A robot's cable conduit leaves the turning turret and crosses to the swinging lower arm in a free loop. The loop only bends gently if its fixed end is held well out to the side. Your part holds that end.

Datum: slewing axis at floor level, x forward, y left, z up, mm. The turret has a flat ledge at z = 305, from x = 10 to 80 and from y = −162 out to the turret's round rim, 202 from the axis, with M6 threads at (22, −172) and (68, −172). The conduit is 34.5 in diameter and runs along x, its axis at y = −365 and z = 356. It needs holding at x = 16 and x = 100 by bought two-hole saddles 12 wide, 1.5 thick, for M4 screws 48 apart.

The arm swings overhead: between y = −110 and −205, stay below z = 330. A snagged conduit may pull with 100 N. Indoor, dusty. 400 a year.

The conduit's axis is 193 mm outboard of the screws and 51 mm above the ledge, with the arm passing over the space between. So the piece runs out flat along the ledge's level, under the arm, and turns up only beyond it. That is one laser-cut blank with one 90° bend.

I use 4 mm S235. It gives the M4 saddle screws a full diameter of thread, so nobody has to hold nuts behind the plate. A 100 N pull acts up to 180 mm beyond the ledge's edge, where the foot is 74 mm wide: 18,000 / (74 × 4² / 6) = 91 MPa, well under half of yield. That is for a pull down. The arm can also pull up, and the foot then bends across its two 6.6 mm screw holes, 193 mm from the conduit: 19,300 / ((74 − 2 × 6.6) × 4² / 6) = 119 MPa, about half of yield, which still holds.

The upright's outer face stands at y = −348, half a conduit from the wanted axis. The plate widens from 74 mm at the foot to 110 mm at the upright, so that the two saddles sit 84 mm apart and hold the conduit's direction as well as its place. Large radii blend the two widths.

The part in build123d (millimetres):

```python
"""Turret bracket. Its origin is the datum's (0, -160, 305), at the foot's end on the ledge; x runs outboard (the datum's -y), y forward (the datum's x) and z up."""

import math
from typing import NamedTuple
from build123d import *

Z = Vector(0, 0, 1)
PITCH = {3: 0.5, 4: 0.7, 5: 0.8, 6: 1, 8: 1.25, 10: 1.5, 12: 1.75, 16: 2}
CLEAR = {3: 3.4, 4: 4.5, 5: 5.5, 6: 6.6, 8: 9, 10: 11, 12: 13.5, 16: 17.5}


def chamfered(points):
    """The points with each (u, v, -size) replaced by the two ends of its chamfer."""
    out = []
    for before, p, after in zip(points[-1:] + points[:-1], points, points[1:] + points[:1]):
        cut = len(p) > 2 and p[2] < 0
        out += [tuple(c - p[2] * (n - c) / math.dist(p[:2], q[:2]) for c, n in zip(p[:2], q)) for q in (before, after)] if cut else [p]
    return out


def outline(points):
    """A closed outline through (u, v), (u, v, radius) where the corner is round, or (u, v, -size) where it is chamfered."""
    points = chamfered(points)
    if sum(p[0] * q[1] - q[0] * p[1] for p, q in zip(points, points[1:] + points[:1])) < 0:
        points = points[::-1]
    with BuildSketch(mode=Mode.PRIVATE) as sketch:
        Polygon(*[p[:2] for p in points], align=None)
        for u, v, radius in [p for p in points if len(p) > 2]:
            fillet(sketch.vertices().sort_by_distance((u, v, 0))[0], radius)
    return sketch.face()


SADDLE, SADDLE_SCREW = (48, 12, 1.5), 4  # between its holes, width, thickness
SHEET = 4  # all brackets: one diameter of thread for an M4
LEDGE_Z = 305
BRACKET_SCREWS = [Vector(x, -172, LEDGE_Z) for x in (22, 68)]


class Blank(NamedTuple):
    """A flat blank on z = 0. Its bends lie across x, each given by where it starts and its angle; the inner radius is one thickness."""
    t: float
    edge: Face
    holes: list = []  # x, y, diameter
    windows: list = []  # x, y, length, width, corner
    bends: list = []
    drilled: list = []  # x, y, diameter, thread pitch or 0

    def allowance(self, angle):
        return math.radians(abs(angle)) * self.t * 1.38

    def hinge(self, x, angle):
        return Axis((x, 0, 2 * self.t if angle > 0 else -self.t), (0, -math.copysign(1, angle), 0))

    def place(self, x):
        """Where the flat at x lies once it is bent."""
        place = Location()
        for start, angle in [b for b in self.bends if b[0] < x]:
            pivot = self.hinge(start, angle).position
            place = place * Pos(pivot) * Rot(0, -angle, 0) * Pos(-pivot) * Pos(-self.allowance(angle), 0, 0)
        return place

    def under(self, x, y):
        """A place on the underside, z pointing away from the sheet."""
        return self.place(x) * Pos(x, y, 0) * Rot(180, 0, 0)

    def over(self, x, y):
        return self.place(x) * Pos(x, y, self.t)


def flat_of(blank, drilled=True):
    with BuildSketch(mode=Mode.PRIVATE) as flat:
        add(blank.edge)
        for x, y, d, *_ in blank.holes + blank.drilled * drilled:
            with Locations((x, y)):
                Circle(d / 2, mode=Mode.SUBTRACT)
        for x, y, length, width, corner in blank.windows:
            with Locations((x, y)):
                if 2 * corner < min(length, width):
                    RectangleRounded(length, width, corner, mode=Mode.SUBTRACT)
                else:
                    SlotOverall(length, width, mode=Mode.SUBTRACT)
    return flat.face()


def saddle_threads(x, y, along_x=True, sizes=SADDLE):
    return [(x + s * sizes[0] / 2 * along_x, y + s * sizes[0] / 2 * (not along_x), SADDLE_SCREW, PITCH[SADDLE_SCREW]) for s in (-1, 1)]


FOOT_HOLES = 12  # a bracket's screws from the end of its foot
BRACKET_REACH = 180  # from its foot's end to the bend; it holds the conduit well out from the arm, which widens the free loop between them
TURRET_SADDLES = [(BRACKET_REACH + 52, y) for y in (16, 100)]
TURRET_BRACKET = Blank(SHEET, outline([(0, 8, 4), (64, 8, 20), (110, 2, 20), (BRACKET_REACH + 85, 2, 4), (BRACKET_REACH + 85, 112, 4), (130, 112, 30), (64, 82, 30), (0, 82, 4)]),
                       [(FOOT_HOLES, p.X, CLEAR[6]) for p in BRACKET_SCREWS], bends=[(BRACKET_REACH, 90)], drilled=[h for p in TURRET_SADDLES for h in saddle_threads(*p)])
blank = TURRET_BRACKET

flat = flat_of(blank)
ends = [-2000, *(x for start, angle in blank.bends for x in (start, start + blank.allowance(angle))), 2000]
legs = [flat & Pos((a + b) / 2, 0) * Face.make_rect(b - a, 2000) for a, b in zip(ends[::2], ends[1::2])]
with BuildPart() as piece:
    for leg, x in zip(legs, ends[1::2]):
        place = blank.place(x)
        extrude(place * leg, blank.t, dir=Plane(place).z_dir)
    for start, angle in blank.bends:
        across = (flat & Edge.make_line((start, -1000), (start, 1000))).edges()[0]
        with Locations(blank.place(start)):
            add(Solid.revolve(Face.extrude(across, Z * blank.t), abs(angle), blank.hinge(start, angle)))

result = piece.part
```
